Two equal bays at the back of a control cabinet need closing; twenty panels a year, one pattern for both bays. Positions are from the panel's middle, seen from outside.

- Each opening is 460 mm wide and 670 mm high, between 40 mm square profiles. The profiles' 8 mm slots face into the opening, 20 mm behind the outer face, and take M5 slot nuts.
- The outside must lie flush with the profiles.
- Opening widths vary by a few tenths of a millimetre.
- A 120 mm square fan of 0.3 kg sits behind the panel, 181 mm above the middle. Its four screws are M4 on a 105 mm square, and its air passage is 116 mm. The same screws hold a flat finger guard, 1 mm thick, on each side of the fan.
- In one bay, two M16 cable glands sit 251 mm below the middle, at 0 and 94 mm across.
- Oil mist outside; the panel must be earthed.

The slots face sideways into the opening, so the panel needs flanges to reach them. It is a pan of 1.5 mm steel sheet, laser-cut, folded on four sides and powder coated. An M5 earth stud is welded to the inside first, at -50 mm across and 230 mm below the middle, and masked; the model does not show it.

The pan measures 459 x 669 mm, 0.5 mm clear all round. Its flanges are 30 mm deep, so the slot line at 20 mm falls well inside them. Each side flange has two holes 250 mm above and below the middle. They are 6.6 mm for M5 screws, which leaves room to set the panel flush and shim the gap. The flanges stop 4.5 mm short of each corner, so that neighbouring bends do not meet.

The fan gets a 116 mm opening and four 4.5 mm holes. The gland holes are 16.5 mm. A third one at -106 mm is spare. Unused holes are closed with rubber grommets, so one pattern serves both bays.

The model, in build123d:

```python
"""Rear panel."""

from functools import cache
from build123d import *

UP = (0, 0, 1)
RIGHT = (1, 0, 0)
CUT = Mode.SUBTRACT


def grid(us, vs):
    return [(u, v) for u in us for v in vs]


def pair(u):
    return (-u, u)


def corners(u, v):
    return grid(pair(u), pair(v))


def shifted(spots, du, dv=0):
    return [(u + du, v + dv) for u, v in spots]


def at_x(x, spots):
    return [(x, y, z) for y, z in spots]


def at_z(z, spots):
    return [(x, y, z) for x, y in spots]


CLEARANCE = {3: 3.4, 4: 4.5, 5: 5.5, 6: 6.6, 8: 9}
DECK_L = 1040
PROFILE = 40
POST_L = 750
LONG_L = DECK_L - 2 * PROFILE
OPENING_H = POST_L - 2 * PROFILE
BAY_W = (LONG_L - PROFILE) / 2
SHEET_T, SHEET_R, SHEET_RELIEF = 1.5, 1.5, 4.5
PANEL_FLANGE = 30
PANEL_GAP = 0.5
PANEL_SCREW_Z = 250
FAN_BORE = 116
FAN_HOLES = corners(52.5, 52.5)
FAN_Z = 181
PORT_D = 16.5
REAR_PORTS = grid((-106, 0, 94), [-251])  # spots on a panel are seen from outside, from its middle


def aim(points, way):
    """Places at the points, with z along the way."""
    return [Plane(point, z_dir=way).location for point in points]


def bore(d, points, way, depth):
    """Holes into the face that looks along the way."""
    with Locations(*aim(points, way)):
        Cylinder(d / 2, depth, align=(Align.CENTER, Align.CENTER, Align.MAX), mode=CUT)


def cleared(m, points, way, depth):
    bore(CLEARANCE[m], points, way, depth)


def folded(plane, length, thickness, radius, *middle_line):
    """Bent sheet, drawn to both sides of the plane."""
    with BuildSketch(plane) as section:
        with BuildLine():
            FilletPolyline(*middle_line, radius=radius + thickness / 2)
        trace(line_width=thickness)
    extrude(section.sketch, amount=length / 2, both=True, dir=plane.z_dir)


def pan(width, height, flange):
    """A sheet with its outer face on z = 0 and four edges folded back."""
    middle = -SHEET_T / 2
    for plane, span, length in ((Plane.XZ, width, height), (Plane.YZ, height, width)):
        edge = (span - SHEET_T) / 2
        folded(plane, length - 2 * SHEET_RELIEF, SHEET_T, SHEET_R, (-edge, -flange), (-edge, middle), (edge, middle), (edge, -flange))


def fixed_panel(opening, ports):
    width = opening - 2 * PANEL_GAP
    pan(width, OPENING_H - 2 * PANEL_GAP, PANEL_FLANGE)
    cleared(6, at_x(width / 2, grid(pair(PANEL_SCREW_Z), [-PROFILE / 2])), RIGHT, width)
    bore(PORT_D, at_z(0, ports), UP, SHEET_T)


@cache
def make_rear_panel():
    with BuildPart() as panel:
        fixed_panel(BAY_W, REAR_PORTS)
        bore(FAN_BORE, [(0, FAN_Z, 0)], UP, SHEET_T)
        cleared(4, at_z(0, shifted(FAN_HOLES, 0, FAN_Z)), UP, SHEET_T)
    return panel.part


result = make_rear_panel()
```
